Background: a gripper's hollow silicone finger is clamped on a plastic spigot, and this part does the clamping. It sits near food and is wiped down daily.

Requirements, measured down from the underside of the plug's collar:
- The collar is a D, 22 × 21 mm; nothing should stand out beyond it.
- The spigot's barb, a D of 16 × 15 mm, lies 1.4 to 2.2 mm down.
- The silicone over the barb is 2.1 mm thick when free. It should be squeezed by 15 to 25% all round.
- This silicone is the finger's sleeve. Above the barb it is 2.7 mm thick, and it runs on 3 mm up into a pocket in the collar.
- A silicone lip on the finger starts 3 mm down and should cover the lower edge.
- Fitting is from the fingertip, over soft folds and the lip, up to 21 mm wide and deep, without cutting them.
- Air pulls the finger off the spigot with up to 38 N.
- 600 are needed a year.

An even squeeze round a D shape calls for a closed, stiff ring. A clip with a screw or an ear would press unevenly and hold dirt.

The bore is 19.4 × 18.4 mm. It leaves 1.7 mm over the barb, so the 2.1 mm silicone is squeezed by 19%. The outside stays 0.05 mm inside the collar's outline, which gives a wall of 1.25 mm.

At 3 mm the ring fills the height between collar and lip, so it can be laser-cut from 3 mm stainless 304 plate with its flat ends ready. The bore and the outside are then milled to size, with the rounding and the chamfers, as a laser cuts only straight walls and not to 0.05 mm.

The outside is straight for 1.6 mm and then rounds inward, down to the lip. Chamfers of 0.3 mm on both bore edges help the ring slide over the wetted folds without cutting them, and tumbling removes the last burrs.

The model, in build123d:

```python
"""Band. A solid ring, pushed on from the fingertip up to the collar. It squeezes the sleeve on the barb, which the sleeve's thick end then cannot pass."""

import math
from build123d import *

D_WIDTH, D_DEPTH, D_CORNER = 22, 21, 1.2
BAND_H, BAND_INSET, BAND_ROUND = 3, 0.05, 2
BAND_LAND = 1.6  # the band's rounded taper starts below a straight land
BAND_BORE, BORE_CORNER, BAND_EDGE = 1.3, 2.5, 0.3


def d_section(inset=0, corner=D_CORNER, depth=D_DEPTH):
    """The outline of collar and band: its flat side on x = inset, its round back toward +x."""
    half, shoulder = D_WIDTH / 2 - inset, depth - D_WIDTH / 2
    with BuildSketch(mode=Mode.PRIVATE) as section:
        with BuildLine():
            Polyline((shoulder, half), (inset, half), (inset, -half), (shoulder, -half))
            ThreePointArc((shoulder, -half), (shoulder + half, 0), (shoulder, half))
        make_face()
        fillet(section.vertices().group_by(Axis.X)[0], corner)
    return section.sketch.face()


with BuildPart() as band:
    land = extrude(d_section(BAND_INSET), -BAND_LAND)
    rim = land.faces().sort_by(Axis.Z)[0].outer_wire()
    drop = BAND_H - BAND_LAND
    taper = BAND_ROUND - math.sqrt(BAND_ROUND ** 2 - drop ** 2)
    extrude(d_section(BAND_INSET + taper, D_CORNER - taper), -BAND_H)
    with BuildSketch(Plane.XZ):
        with BuildLine():
            edge = RadiusArc((BAND_INSET, -BAND_LAND), (BAND_INSET + taper, -BAND_H), -BAND_ROUND)
            Polyline(edge @ 1, (BAND_INSET + taper, -BAND_LAND), edge @ 0)
        make_face()
    sweep(path=rim)
    extrude(d_section(BAND_BORE, BORE_CORNER), -BAND_H, mode=Mode.SUBTRACT)
    chamfer([edge for end in band.faces().filter_by(Plane.XY) for edge in end.inner_wires().edges()], BAND_EDGE)

result = band.part
```
